Between the valve's stem and its lever we need a short link. The stem moves 30 mm in a straight line and the lever swings about 69°, so the link tilts by up to 15°. It must also keep the stem from turning, as nothing else does.

Both neighbours are 6 mm thick stainless steel, and each holds a hardened 6 mm pin, 16 mm long, pressed in centrally. The pins are parallel and 20 mm apart. The lever's rounded end reaches 7.2 mm beyond its pin. The stem's flat end lies 6.5 mm beyond its pin and is 20 mm wide; its flats run 8 mm back from the pin.

A hand on the crank can put 3 N m of twist and 2 kN of thrust through the link. It works in high vacuum without ordinary grease, is baked at 150 °C, and passes through a 28 mm hole. Make 300 a year.

Twist decides this part. A single plate between the neighbours would rock on its pins, so I fork both ends and set the cheeks as far apart as the 16 mm pins allow. Each cheek is 4.8 mm thick beside a 6.4 mm slot, and their centres are 11.2 mm apart. Then 3 N m puts 3,000 / 11.2 ≈ 270 N on each, or about 9 MPa on the pin. Thrust of 2 kN gives 2,000 / (2 × 4.8 × 6) ≈ 35 MPa.

The pins turn in the cheeks, reamed to 6.03 mm. CuAl10 runs on hardened steel without grease, so no bushes are needed.

The web between the forks is 3.8 mm thick. It stands 7.6 mm from the lever's pin, to clear the rounded end, and 8.6 mm from the stem's pin, because the flat end comes closer when the link tilts. The ends are rounded to 6 mm radius, inside the stem's 8 mm flats. The link is milled from solid.

The part in OpenSCAD (millimetres):

```openscad
// Stem link. Forked at both ends. Its cheeks are the pins' bearings, and lie far apart, as they keep the stem from turning.

$fn = 96;

PIN = 6;
REAM = 0.03;  // pin holes are reamed this much over to run, under to grip
RUN = PIN + REAM;
FORK = 6.4;
STEM_LINK_L = 20;
STEM_LINK_W = 12;
STEM_LINK_T = 16;
STEM_LINK_WEB = [7.6, 11.4];

module link(length, width, thickness, holes) {
    linear_extrude(thickness)
        difference() {
            hull()
                for (x = [0, length])
                    translate([x, 0]) circle(d = width);
            for (i = [0, 1])
                translate([i * length, 0]) circle(d = holes[i]);
        }
}

difference() {
    link(STEM_LINK_L, STEM_LINK_W, STEM_LINK_T, [RUN, RUN]);
    for (x = [STEM_LINK_WEB[0] - STEM_LINK_L, STEM_LINK_WEB[1]])
        translate([x, -STEM_LINK_L / 2, (STEM_LINK_T - FORK) / 2])
            cube([STEM_LINK_L, STEM_LINK_L, FORK]);
}
```
